This part joins six bristle tufts to the drive axle of a robot vacuum's side brush. Owners must be able to push the brush on and pull it off by hand, from below.

Heights are from the axle's tip, up positive.
- Axle: 7.5 mm round with two flats 6 mm apart at the tip, widening by 0.6° a side up to a shoulder at +6.6. On the round sides are two notches 4.4 mm wide, from +5.4 to +6.6, with floors 3.42 mm from the axis. Their lower ends slope at 45°.
- Tufts: 3 mm thick, evenly spaced, 20° down. Their axes pass 10.6 mm radius at −4.0.
- Cap: closes the tufts in from below, meeting this part on their axes. A 2 mm peg centres it, ending at −2.
- Room: a round well of 15.5 mm radius, with a felt washer at +6.9

Torque is 0.03 N·m, or 0.15 if the brush jams. Expect hair and grit. Yearly need: 200,000.

Torque and grip want different shapes, so I separate them. Two stiff jaws, 2 mm thick and 6.1 mm apart at their feet, take the torque on the axle's flats, and open upward by the same 0.6° a side. Two sprung fingers only hold the brush up.

Each finger is about 1.1 mm thick, and its barb reaches to 3.47 mm from the axis. It springs out some 0.34 mm as the axle passes. With about 5.6 mm of free length the strain is 1.5 × 1.1 × 0.34 / 5.6² = 1.8%, which ABS can take for occasional brush changes. The barb's underside slopes at 45 degrees like the notch, so a firm pull frees it.

The body is a 26 mm disc with a 1.6 mm floor that stops on the axle's tip. Its rim ends on the tuft axes, so half of each 3.06 mm groove is open to the mould and tufts are laid in before the cap goes on. A small ring in the middle receives the cap's peg. Windows under the barbs let the core form them without slides.

The part in CadQuery (millimetres):

```python
"""Brush hub. Two jaws take the torque from the axle's flats, and two fingers click into its notches.

z = 0 is the floor that the robot stands on; the axle's tip is at z = 15.
"""

import cadquery as cq
from math import cos, radians, sin, tan

THIN = 1.6  # inner pieces
DRAFT = 0.6  # degrees
SHUT_DRAFT = 3.2  # degrees, where the mould's halves shut on each other along a piece's edge
Z_GEAR = 2.3
GEAR_STEP = 3
BRUSH_GEARS = 2
AXLE_FLATS = 6
AXLE_JOURNAL = 13.1
AXLE_END = 19.7
AXLE_NOTCH, NOTCH_L = 3.42, 1.2  # takes the barbs of a side brush
Z_BRUSH_BOX = 43
TUFTS = 6
TUFT_D = 3
HUB_R = 13
HUB_RING = 2.4
Z_TUFT, DROOP, TUFT_TURN = 11, 20, 30  # the tufts leave the hub this many degrees down, and so press on the floor
Z_HUB_RIM = Z_TUFT - HUB_RING * tan(radians(DROOP))
FINGER_X, FINGER_T, FINGER_W, JAW_T = 3.93, 1.07, 4.4, 2


def gear_z(k):
    """The near face of gear k, from 0; the output follows the last two-step gear."""
    return Z_GEAR + k * GEAR_STEP


def tuft_root():
    """On a tuft's axis, where it enters the hub's ring; z runs outward and down."""
    return cq.Plane((HUB_R - HUB_RING, 0, Z_TUFT), (0, 1, 0), (cos(radians(DROOP)), 0, -sin(radians(DROOP))))


def hub_levels():
    """The heights of the axle's tip, of the barbs and of the axle's shoulder."""
    return [Z_BRUSH_BOX - gear_z(BRUSH_GEARS) - z for z in (AXLE_END, AXLE_JOURNAL + NOTCH_L, AXLE_JOURNAL)]


def finger_width():
    """A finger and its window taper as one."""
    seat, _, shoulder = hub_levels()
    return (
        cq.Workplane("XY", origin=(HUB_R / 2, 0, seat - THIN))
        .rect(HUB_R, FINGER_W)
        .extrude(shoulder - seat + THIN, taper=SHUT_DRAFT)
    )


def under_barb():
    """The room under a barb, down through its window."""
    (seat, barb, _), tip = hub_levels(), AXLE_NOTCH + 0.05
    return (
        cq.Workplane("XZ")
        .polyline([(tip - 0.9, seat - THIN), (tip - 0.5, barb), (tip, barb),
                   (FINGER_X - 0.06, barb - 0.4), (FINGER_X + 0.02, seat - THIN)])
        .close()
        .extrude(HUB_R, both=True)
        .intersect(finger_width())
    )


(seat, barb, shoulder), r, tip, x = hub_levels(), HUB_R - HUB_RING, AXLE_NOTCH + 0.05, FINGER_X + FINGER_T
top, y = shoulder - 0.1, AXLE_FLATS / 2 + 0.05

hub = (
    cq.Workplane("XZ")
    .polyline([(1.1, Z_TUFT), (2.1, Z_TUFT), (2.15, seat - THIN), (r - 0.1, seat - THIN), (r, Z_TUFT),
               (HUB_R, Z_HUB_RIM), (HUB_R - 0.1, seat), (0, seat), (0, seat - THIN), (1.05, seat - THIN)])
    .close()
    .revolve(360, (0, 0, 0), (0, 1, 0))
    .faces(">Z").edges("%CIRCLE").fillet(1.5)
)

jaw_outlines = (
    cq.Sketch()
    .push([(0, side * (y + JAW_T / 2)) for side in (-1, 1)])
    .rect(2 * x, JAW_T)
    .reset()
    .vertices()
    .fillet(0.5)
)
jaws = cq.Workplane("XY", origin=(0, 0, seat)).placeSketch(jaw_outlines).extrude(top - seat, taper=DRAFT)
hub = hub.union(jaws)

finger = (
    cq.Workplane("XZ")
    .polyline([(tip, seat), (x, seat), (x - 0.07, top), (FINGER_X - 0.06, top), (tip, barb + 0.35)])
    .close()
    .extrude(HUB_R, both=True)
    .intersect(finger_width())
)
hub = hub.union(finger).union(finger.mirror("YZ"))

window = under_barb()
hub = hub.cut(window).cut(window.mirror("YZ"))

groove = cq.Workplane(tuft_root()).workplane(offset=-1).circle((TUFT_D + 0.06) / 2).extrude(HUB_RING + 2.2)
for k in range(TUFTS):
    hub = hub.cut(groove.rotate((0, 0, 0), (0, 0, 1), TUFT_TURN + k * 360 / TUFTS))

result = hub
```
